A reducer stands upright on a robot's carriage, and its pinion drives a rack on the right. This piece joins reducer and carriage and lets the pinion be set 2 mm either way toward the rack; two screws push it from the left. From the reducer's axis: the reducer has a 180 mm square flange, a 160 mm pilot 15 mm long, and four 13 mm holes at 45 degrees on a 215 mm circle. The carriage has six M12 threads, at 0 and 62 mm to each side, 106 mm in front and behind. The rack is helical and pushes, 53 mm from that axis and 60.5 mm below this piece, with up to 13.2 kN along the track, 5.1 kN sideways and 4.7 kN up or down. One per track, 300 a year.

The reducer has to be centred exactly and still slide as a unit, so the bore and the slots go into one milled plate of 20 mm S235.

The 160 mm bore is made to H7 for the pilot, whose 15 mm length leaves 5 mm below it. Four M12 threads take the reducer's bolts.

Six slots, 13.5 mm wide and 6 mm longer than that, give 3.75 mm of movement either way. Their rows sit outside the reducer's flange, and 24 mm washers clear it by 4 mm, so the screws can be tightened after the mesh is set.

The rack's two level forces add up to 14.2 kN and twist the plate with 700 N m. That puts at most about 3.4 kN on one of the six M12 screws. Tightened to 40 kN, with a friction of 0.12, each holds 4.8 kN. The push up or down and the low mesh, which tilts the plate with 800 N m along the track and up to 560 N m across it, take about 3 kN of clamping off the worst screw; it still holds 4.4 kN.

The outline is 198 x 244 mm, with 0.5 mm broken round the top, and the plate is blackened, since paint would creep under the clamped faces.

CAD program (FreeCAD, mm):

```python
"""Reducer plate."""

from math import cos, radians, sin

import FreeCAD as App
import Part
from FreeCAD import Vector

CLEAR = {4: 4.5, 5: 5.5, 6: 6.6, 8: 9, 10: 11, 12: 13.5, 16: 17.5, 20: 22}  # ISO 273 medium
LEAD_IN = 0.5


def row(count, pitch, middle=0):
    return [middle + (k - (count - 1) / 2) * pitch for k in range(count)]


def polar(radius, angle):
    return radius * cos(radians(angle)), radius * sin(radians(angle))


PLATE_IN, PLATE_OUT, PLATE_L, PLATE_T, PLATE_R = 95, 103, 244, 20, 4
PLATE_SLOTS = [(x, y) for y in row(2, 212) for x in row(3, 62)]
PLATE_SLIDE = 6
REDUCER_HOLES = [polar(215 / 2, a) for a in (45, 135, 225, 315)]
PILOT_D = 160


def holes(points, d, depth, z):
    """Holes that start at height z and run down."""
    return [Part.makeCylinder(d / 2, depth, Vector(x, y, z - depth)) for x, y in points]


def lead_ins(points, d, z):
    return [
        Part.makeCone(d / 2, d / 2 + LEAD_IN, LEAD_IN, Vector(x, y, z - LEAD_IN))
        for x, y in points
    ]


def slot(x, y, slide, d, depth):
    r = d / 2
    x1, x2 = x - slide / 2, x + slide / 2
    wire = Part.Wire([
        Part.LineSegment(Vector(x1, y - r, 0), Vector(x2, y - r, 0)).toShape(),
        Part.Arc(Vector(x2, y - r, 0), Vector(x2 + r, y, 0), Vector(x2, y + r, 0)).toShape(),
        Part.LineSegment(Vector(x2, y + r, 0), Vector(x1, y + r, 0)).toShape(),
        Part.Arc(Vector(x1, y + r, 0), Vector(x1 - r, y, 0), Vector(x1, y - r, 0)).toShape(),
    ])
    return Part.Face(wire).extrude(Vector(0, 0, depth))


plate = Part.makeBox(PLATE_IN + PLATE_OUT, PLATE_L, PLATE_T, Vector(-PLATE_IN, -PLATE_L / 2, 0))
corners = [e for e in plate.Edges if abs(e.CenterOfMass.z - PLATE_T / 2) < 1e-3]
plate = plate.makeFillet(PLATE_R, corners)
rim = [e for e in plate.Edges if abs(e.CenterOfMass.z - PLATE_T) < 1e-3]
plate = plate.makeChamfer(LEAD_IN, rim)

plate = plate.cut(holes([(0, 0)], PILOT_D, PLATE_T, PLATE_T))
plate = plate.cut([slot(x, y, PLATE_SLIDE, CLEAR[12], PLATE_T) for x, y in PLATE_SLOTS])
plate = plate.cut(lead_ins([(0, 0)], PILOT_D, PLATE_T))
plate = plate.cut(holes(REDUCER_HOLES, 12, PLATE_T, PLATE_T))

result = plate
Part.show(result)
```
